4,800 of these a year, eight per robot, hold a chassis plate and two decks apart in two storeys.
- The clear height between neighbouring levels is 182 mm. All must be alike, because the top deck carries a laser scanner that has to stay level.
- At the bottom, an M6 x 16 screw comes up through the 4 mm chassis plate. At the top, another comes down through a 3 mm deck.
- At the middle deck, 3 mm thick, upper and lower ones meet on one M6 x 30 stud that passes through the deck.
- The deck holes are 6.6 mm.
- Worst load, from a visitor who pushes the robot's head with 60 N: 250 N along each; across it, 15 N in the lower storey and up to 140 N in the upper. The body's column stands on the middle deck and is bolted to the top deck's tab 161 mm higher, so it prises the two decks apart sideways.
- Dry indoor air.

One symmetrical part serves both storeys. It is 20 mm aluminium bar, sawn, then faced, drilled and tapped at each end; the bar's own surface stays as it is. With 4,800 a year, leaving the outside unturned saves a cut on every one.

Both ends have M6 threads 16 mm deep. The screws engage 12 or 13 mm and the stud 13.5 mm, so nothing bottoms.

The push acts 1,149 mm above the middle deck. If that deck gives like a hinge under the column, the top deck takes 60 × 1,149 / 161 = 428 N, or 107 N a post. A push from the side also twists the top deck, as the column stands behind the posts' middle, and brings the rear posts to 140 N.

Strength doesn't set the diameter: 250 N on some 300 mm² is under 1 MPa, and 140 N across adds 140 × 91 / 785 = 16 MPa of bending at the ends, far below the bar's yield. Stiffness and seating do. With its ends held square, a post gives 140 × 182³ / (12 × 70,000 × 7,854) = 0.13 mm sideways, which is still little; the sheet decks' own bending comes on top. The 20 mm face, less its 0.5 mm chamfer, leaves a ring 6 mm wide round the deck's hole to hold those ends square. Facing to 182 mm keeps the levels parallel. The stud has no head, so each upper post is itself turned down hard on the middle deck, with a strap wrench round the plain bar; hand-tight isn't enough.

The part in CadQuery (millimetres):

```python
"""Post."""

import cadquery as cq

POST_D = 20
POST_L = 182


def blind(d, depth, core, deeper, point=0.18):
    """A blind hole that ends in a drill's point; a tapped one runs on at its core size."""
    rim = [
        (0, 0),
        (d / 2, 0),
        (d / 2, depth),
        (core / 2, depth),
        (core / 2, depth + deeper),
        (0, depth + deeper + point * core),
    ]
    return cq.Workplane("XZ").polyline(rim).close().revolve(360, (0, 0, 0), (0, 1, 0))


POST_THREAD = 16

hole = blind(6, POST_THREAD, 5, 3)

result = (
    cq.Workplane("XY")
    .circle(POST_D / 2)
    .extrude(POST_L)
    .edges("%CIRCLE")
    .chamfer(0.5)
    .cut(hole)
    .cut(hole.mirror("XY", (0, 0, POST_L / 2)))
)
```
